The motor's shaft is also the sun of its gearhead: 18 left-handed teeth, normal module 0.6, 20° pressure angle, 15° helix, in mesh with three 18 mm wide planets. Datum is the sun's front end, where the planets run from 1 to 19. Going back: a bearing 15 x 28 x 7 from 31; an 18 mm lip seal from 44.5 to 51.5, in a partition that goes on over the sun; ten magnets, 38.15 mm long, on a 36 mm core from 75; a bearing 15 x 32 x 13 from 129; and from 142 an encoder hub with a 15 mm bore, 28 mm deep, drawn up by an M5 screw. The stator, as long as the magnets and 44 mm in the bore, is lowered over them with the rear bearing already in its housing, and the magnets must not snap to it. Peak 5.1 N m, 246 N of thrust either way, 4,390 rpm. No flank grinding. 600 a year.

Everything in front of the magnets goes on over the sun, so the diameters climb from there: 12.4 over the teeth, 15 for the bearing, 18 for the seal, 22, then a 38 mm collar that stops the magnets.

Behind the teeth the shaft necks to 9.4 mm, below their 9.7 mm root, so a small hob can run out there. This is the weakest section: 16 × 5.14/(π × 0.0094³) = 32 MPa in torsion, with 1.5 mm fillets.

From the face of the rear bearing the tail is 40.5 mm long. That is more than the stator's 38.15, so the bearing guides the shaft before magnets and stator meet. The rear journal is 14.996 mm, a push fit, and the hub clamps the ring.

16MnCr5 suits both jobs: it takes a 62 HRC case on the sun, and it is magnetic steel for the core. The shaft is turned, hobbed, case-hardened at its front end and ground between centres. A plain sun's end and an M5 hole without a cone would give the grinder nothing to run it on, so each end has a 60° centre, 4.25 mm across in the sun's face and 6.3 mm across at the mouth of the M5 hole. That cone takes 1.1 mm of thread; the hub's screw goes 6 mm in, so 4.9 mm still holds it.

The part in build123d (millimetres):

```python
"""Rotor shaft."""

import math
from build123d import *

TIGHT = 0.012
BREAK, LEAD_IN, WIDE_LEAD_IN = ("chamfer", 0.3), ("chamfer", 0.5), ("chamfer", 1)
PITCH = {2.5: 0.45, 3: 0.5, 4: 0.7, 5: 0.8, 8: 1.25, 10: 1.5, 35: 1.5}
TAP_DRILL = {2.5: 2.05, 3: 2.5, 4: 3.3, 5: 4.2, 8: 6.8, 10: 8.5}
FRONT_BEARING, CARRIER_BEARING = (35, 62, 14), (55, 80, 13)
SUN_BEARING, REAR_BEARING = (15, 28, 7), (15, 32, 13)
INNER_SEAL = (18, 30, 7)
FRONT_JOURNAL, CARRIER_JOURNAL, SUN_JOURNAL = (size[0] + TIGHT for size in (FRONT_BEARING, CARRIER_BEARING, SUN_BEARING))
REAR_JOURNAL = REAR_BEARING[0] - 0.004  # h5: the ring is pushed on by hand, then clamped
SUN_BEARING_AT = 76
REAR_BEARING_AT = 174
SUN_SHOULDER_AT = SUN_BEARING_AT + SUN_BEARING[2]
SUN_JOURNAL_AT = SUN_BEARING_AT - 0.5
MODULE, HELIX, PRESSURE_ANGLE, BACKLASH = 0.6, 15, 20, 0.025
ADDENDUM, DEDENDUM = MODULE, 1.25 * MODULE
SUN_TEETH = 18
PLANET_TEETH = 45
FACE_MODULE = MODULE / math.cos(math.radians(HELIX))
MESH_AT = 55
GEAR_W = 20
GEAR_AT = MESH_AT - GEAR_W / 2
SUN_TIP, PLANET_TIP = (FACE_MODULE * teeth + 2 * ADDENDUM for teeth in (SUN_TEETH, PLANET_TEETH))
LAMINATION_T = 0.35
LAMINATIONS = 109
STACK_AT = 120
STACK_L = LAMINATIONS * LAMINATION_T
STACK_END_AT = STACK_AT + STACK_L
CORE_D = 36
SUN_NECK_D, NECK_R, ROTOR_D, STOP_D, STOP_T = 9.4, 1.5, 22, 38, 2
TAIL_L = 40.5  # longer than the stack: the tail is in the rear bearing before the stator reaches the magnets
TRACK_END_AT, ROTOR_END_AT, HUB_SCREW, HUB_SCREW_DEPTH = 102, REAR_BEARING_AT + TAIL_L, (5, 30), 9
REAR_ABUTMENT_D, CORE_END_AT = 19, STACK_END_AT + 0.5
SUN_CENTRE_D, SUN_CENTRE_MOUTH, SUN_CENTRE_DEPTH, HUB_SCREW_MOUTH = 2, 4.25, 5, 6.3  # 60 degree centres at both ends, for grinding
ROTOR_FRONT = [(d, at - GEAR_AT, *edge) for d, at, *edge in (
    (SUN_TIP, GEAR_AT, LEAD_IN), (SUN_TIP, GEAR_AT + GEAR_W), (SUN_NECK_D, GEAR_AT + GEAR_W + 2, ("fillet", NECK_R)), (SUN_NECK_D, SUN_JOURNAL_AT, ("fillet", NECK_R)),
    (SUN_JOURNAL, SUN_JOURNAL_AT, LEAD_IN), (SUN_JOURNAL, SUN_SHOULDER_AT), (INNER_SEAL[0], SUN_SHOULDER_AT, LEAD_IN),
    (INNER_SEAL[0], TRACK_END_AT, ("fillet", 1)), (ROTOR_D, TRACK_END_AT, LEAD_IN), (ROTOR_D, STACK_AT - STOP_T, ("fillet", 3)), (STOP_D, STACK_AT - STOP_T, LEAD_IN))]
ROTOR_REAR = [(d, at - GEAR_AT, *edge) for d, at, *edge in (
    (STOP_D, STACK_AT), (CORE_D, STACK_AT), (CORE_D, CORE_END_AT, LEAD_IN), (REAR_ABUTMENT_D, CORE_END_AT, ("fillet", 1.5)),
    (REAR_ABUTMENT_D, REAR_BEARING_AT, BREAK), (REAR_JOURNAL, REAR_BEARING_AT), (REAR_JOURNAL, ROTOR_END_AT, WIDE_LEAD_IN))]
ROTOR_L = ROTOR_END_AT - GEAR_AT


def polar(radius, angle):
    return radius * math.cos(math.radians(angle)), radius * math.sin(math.radians(angle))


def facing_rear(z):
    return Plane.XY.offset(z)


def facing_front(z):
    return Plane((0, 0, z), x_dir=(-1, 0, 0), z_dir=(0, 0, -1))


def half_section(profile):
    """The half section of a turned piece, with its edges broken."""
    with BuildSketch(Plane.XZ) as section:
        Polygon(*[(d / 2, z) for d, z, *_ in profile], align=None)
        for d, z, (kind, size) in (corner for corner in profile if len(corner) == 3):
            vertex = section.vertices().sort_by_distance((d / 2, z, 0))[0]
            (chamfer if kind == "chamfer" else fillet)(vertex, size)
    return section.sketch


def ring_section(inside, outside, width, start=0, *edge):
    return half_section([(inside, start, *edge), (outside, start, *edge), (outside, start + width, *edge), (inside, start + width, *edge)])


def drilled_depth(thread, depth):
    return depth + 2 * PITCH[thread]


def tapped_holes(face, points, thread, depth):
    with Locations(face), Locations(*points):
        Hole(thread / 2, depth)
        Hole(TAP_DRILL[thread] / 2, drilled_depth(thread, depth))


def lead(teeth):
    return math.pi * FACE_MODULE * teeth / math.tan(math.radians(HELIX))


def twist(teeth, length):
    return 360 * length / lead(teeth)


def half_tooth(teeth, radius, thinned):
    """Half the angle that an involute tooth spans at this radius."""
    pitch_d = FACE_MODULE * teeth
    at_pitch = math.atan(math.tan(math.radians(PRESSURE_ANGLE)) / math.cos(math.radians(HELIX)))
    here = math.acos(min(1, pitch_d / 2 * math.cos(at_pitch) / radius))
    return math.degrees((math.pi * FACE_MODULE / 2 - thinned) / pitch_d + math.tan(at_pitch) - at_pitch - math.tan(here) + here)


def helical_teeth(teeth, hand, start, end, tip=ADDENDUM, root=DEDENDUM, thinned=BACKLASH):
    """A solid helical gear; at z = 0 a tooth lies on +x."""
    pitch_r, edges = FACE_MODULE * teeth / 2, []
    flank = [(r, half_tooth(teeth, r, thinned)) for r in (pitch_r - root, pitch_r - root / 2, pitch_r, pitch_r + tip)]
    for k in range(teeth):
        middle = 360 * k / teeth + hand * twist(teeth, start)
        rising = [Vector(*polar(r, middle - half), start) for r, half in flank]
        falling = [Vector(*polar(r, middle + half), start) for r, half in flank[::-1]]
        edges += [Edge.make_spline(rising), Edge.make_line(rising[-1], falling[0]),
                  Edge.make_spline(falling), Edge.make_line(falling[-1], rising[0].rotate(Axis.Z, 360 / teeth))]
    return Solid.extrude_linear_with_rotation(Face(Wire(edges)), (0, 0, start), (0, 0, end - start), hand * twist(teeth, end - start))


with BuildPart() as gaps:
    revolve(ring_section(0, SUN_TIP + 2, GEAR_W + 4, -1))
    add(helical_teeth(SUN_TEETH, -1, -2, GEAR_W + 4, tip=ADDENDUM + 0.1), clean=False, mode=Mode.SUBTRACT)
with BuildPart() as shaft:
    revolve(half_section([(0, 0), *ROTOR_FRONT, *ROTOR_REAR, (0, ROTOR_L)]))
    tapped_holes(facing_rear(ROTOR_L), [(0, 0)], HUB_SCREW[0], HUB_SCREW_DEPTH)
    with Locations(facing_rear(ROTOR_L)):
        CounterSinkHole(HUB_SCREW[0] / 2, HUB_SCREW_MOUTH / 2, HUB_SCREW_DEPTH, counter_sink_angle=60)
    with Locations(facing_front(0)):
        CounterSinkHole(SUN_CENTRE_D / 2, SUN_CENTRE_MOUTH / 2, SUN_CENTRE_DEPTH, counter_sink_angle=60)
    add(gaps.part, clean=False, mode=Mode.SUBTRACT)

result = shaft.part
```
